Two busbars of a 58 V battery cabinet are built up on a bench with their insulators and leads, then hung on the side wall as one unit. This part carries that unit, about 3 kg.

- Datum: the unit's middle; x toward the door, y up, z from the wall studs' flanges.
- Wall: four M6 studs at x ±35, y ±140, each up to 0.7 off its place. The part must earth through them.
- Six insulators with 24 mm feet stand at x -30, 0 and 30, y ±108. M6 screws hold them from behind; heads and washers need 5.2 mm.
- A plastic liner covers the mounting face. Cable ties pass through it and this part at x ±62, y 95, in pairs of 3 x 8 slots 10 apart.
- The mounting face may lie at most 15 from the flanges, because battery modules stand in front.
- Tightening a terminal twists the unit with 14 N·m.
- Sealed cabinet, outdoors; 1,000 a year.

Screw heads and cable ties need space behind the mounting face, while the studs need feet on the wall. A hat section gives both from one sheet: 1.52 mm galvanised steel, laser-cut and folded four times. It stays unpainted, so it earths through its studs.

The face stands 12 mm up, inside the limit of 15. That leaves 10.5 behind it, about twice what heads and washers take.

Over its webs the hat is 256 long. The insulators' feet end at y = 120 and the flat at 125, so none stands on a bend. The feet bring the length to 300 and hold the studs at ±140. Their holes are 7.5, which lets an M6 stud lie 0.7 off. A twist of 14 N·m loads each stud with only 14,000 / (4 × 144) = 24 N.

At 155 wide, the sheet runs 9 mm past the outer tie slots. Each pair of slots leaves a 7 mm bridge for its tie.

CAD program (build123d, mm):

```python
"""Busbar bracket."""

from math import radians, tan
from build123d import *

T, R = 1.52, 1.5
SHEET_CORNER = 5
CLEAR = {4: 4.5, 5: 5.5, 6: 6.6, 8: 9, 10: 11}
BRACKET_W, BRACKET_L, BRACKET_H, BRACKET_FOOT = 155, 256, 12, 22
BRACKET_STUDS, BRACKET_HOLE = (70, 280), 7.5  # a socket reaches their nuts between the two bundles of leads
BAR_PITCH, INSULATOR_PITCH = 60, 216
TIE_Y = 62
TIE_Z = 95
TIE_SLOTS = 10
TIE_SLOT = (8, 3)


def folded(points, t, r, plane=Plane.XY):
    """The section of a sheet t thick, bent at the corners of its middle line with the inner radius (or radii) r."""
    path = [Vector(p) for p in points]
    ways = [(b - a).normalized() for a, b in zip(path, path[1:])]
    half = [Vector(-w.Y, w.X) * t / 2 for w in ways]
    radii = r if isinstance(r, list) else [r] * (len(path) - 2)
    with BuildSketch(plane) as section:
        with BuildLine():
            for side in (1, -1):
                last = path[0] + half[0] * side
                for k, radius in enumerate(radii):
                    setback = (radius + t / 2) * tan(radians(ways[k].get_angle(ways[k + 1]) / 2))
                    start = path[k + 1] - ways[k] * setback + half[k] * side
                    if (start - last).length > 1e-6:
                        Line(last, start)
                    last = path[k + 1] + ways[k + 1] * setback + half[k + 1] * side
                    TangentArc(start, last, tangent=ways[k])
                Line(last, path[-1] + half[-1] * side)
            for k in (0, -1):
                Line(path[k] + half[k], path[k] - half[k])
        make_face()
    return section.sketch


def tie_slots():
    """They leave two bridges for the leads' cable ties."""
    with BuildSketch() as slots:
        with Locations((-TIE_Y, TIE_Z), (TIE_Y, TIE_Z)):
            with GridLocations(TIE_SLOTS, 0, 2, 1):
                SlotOverall(*TIE_SLOT, rotation=90)
    return slots.sketch


y, foot = (BRACKET_L - T) / 2, BRACKET_L / 2 + BRACKET_FOOT
low, high = T / 2, BRACKET_H - T / 2
with BuildPart() as bracket:
    extrude(folded([(-foot, low), (-y, low), (-y, high), (y, high), (y, low), (foot, low)], T, R, Plane.YZ), BRACKET_W / 2, both=True)
    ends = bracket.edges().filter_by(Axis.Z).group_by(Axis.Y)
    fillet(ends[0] + ends[-1], SHEET_CORNER)
    with BuildSketch():
        with GridLocations(*BRACKET_STUDS, 2, 2):
            Circle(BRACKET_HOLE / 2)
        with GridLocations(BAR_PITCH / 2, INSULATOR_PITCH, 3, 2):
            Circle(CLEAR[6] / 2)
        add(tie_slots())
    extrude(amount=BRACKET_H, mode=Mode.SUBTRACT)

result = bracket.part
```
